- Hollow rotor of a small worm stage. It carries a mirror's shaft, which slides in from outside.
- Datum: the outward face of the outer bearing; distances run inward.
- On it sit a bearing, 20 mm bore, at 0 to 4 mm; a worm wheel's hub at 4 to 14; a second bearing at 14 to 18; and a 4 mm lock ring, M20 x 1, from 18.
- The wheel drives through a 2 x 2 x 8 mm key centred at 8.5 mm.
- The bearings' inner rings are 22.2 mm outside. Their shields reach out to 24.8 mm and lie 0.3 mm below the rings' faces. A wave washer with a 24.4 mm bore lies round the rotor outside the bearing, and the housing ends 2 mm outward of the datum.
- The mirror shaft is 15.98 mm thick. Its 33 mm flange seats 5.3 mm outward, with four 2.7 mm holes on a 26.6 mm circle.
- Peak torque 0.8 N m; −40 to +30 °C.
- 3 a year.

Everything here stacks along one axis, so I turn it from stainless 303, which threads cleanly and needs only passivating. The bore is 16 mm and the bearing seat 20 mm, which leaves a 2 mm wall. The keyway takes 1.2 mm of that, so 0.8 mm remains under it. At 0.8 N m the key pushes with 80 N on about 7 mm², or 11 MPa, which the steel carries easily.

A 23 mm shoulder stops the outer bearing's inner ring and still passes inside the washer. The lock ring then clamps bearings and wheel against it in one stack. A relief of 18.6 mm lets the thread run out before the inner bearing.

The flange is 33 mm across and 3 mm thick, tapped M2.5 right through. It turns 0.3 mm off the housing, and that narrow gap is the seal.

CAD program (CadQuery, mm):

```python
"""Elevation table. z runs outward; the brief's datum is at z = 19."""

import math
import cadquery as cq

LEAD_IN = 0.3


def polar(radius, angles):
    return [(radius * math.cos(math.radians(a)), radius * math.sin(math.radians(a))) for a in angles]


EL_H = 21
EL_BEARING_D = 20
EL_BEARING_B = 4
EL_LIP = 1
EL_HUB_D = 24
EL_WORM_Z = EL_H / 2
WAVE_H = 1
SHAFT_D = 16
FLANGE_D = 33
FLANGE_GAP = 0.3
EL_FLANGE_T = 3
FLANGE_SCREWS = polar(13.3, range(45, 360, 90))
KEY_W = 2
KEY_L = 8
KEY_SUNK = 1.2
RING_RELIEF_D = 18.6
EL_TAIL = -3.5


def revolved(profile):
    """A turned body from (diameter, z) corners."""
    return cq.Workplane("XZ").polyline([(d / 2, z) for d, z in profile]).close().revolve(360, (0, 0), (0, 1))


def led_in(d, z, way, inside=False):
    """The two corners of a lead-in at the end z of a round face that runs on in that direction."""
    return [(d + (2 if inside else -2) * LEAD_IN, z), (d, z + way * LEAD_IN)]


EL_OUTER_Z = EL_H - EL_LIP - WAVE_H - EL_BEARING_B
EL_FLANGE_Z = EL_H + FLANGE_GAP + EL_FLANGE_T
EL_TABLE_PROFILE = [*led_in(EL_BEARING_D, EL_TAIL, 1), (EL_BEARING_D, EL_OUTER_Z + EL_BEARING_B), (EL_HUB_D - 1, EL_OUTER_Z + EL_BEARING_B),
                    (EL_HUB_D - 1, EL_H + FLANGE_GAP), (FLANGE_D, EL_H + FLANGE_GAP), (FLANGE_D, EL_FLANGE_Z)]
RING_RELIEF = (0, 1.5)  # run-out of the lock ring's thread

table = revolved([(SHAFT_D, EL_TAIL), *EL_TABLE_PROFILE, *led_in(SHAFT_D, EL_FLANGE_Z, -1, True)])
relief = (
    cq.Workplane("XY", origin=(0, 0, RING_RELIEF[0]))
    .circle(EL_BEARING_D / 2)
    .circle(RING_RELIEF_D / 2)
    .extrude(RING_RELIEF[1] - RING_RELIEF[0])
)
keyway = (
    cq.Workplane("YZ", origin=(EL_BEARING_D / 2 - KEY_SUNK, 0, EL_WORM_Z))
    .slot2D(KEY_L, KEY_W, 90)
    .extrude(KEY_W)
)
screws = (
    cq.Workplane("XY", origin=(0, 0, EL_FLANGE_Z))
    .pushPoints(FLANGE_SCREWS)
    .circle(2.5 / 2)
    .extrude(-EL_FLANGE_T)
)

result = table.cut(relief).cut(keyway).cut(screws)
```
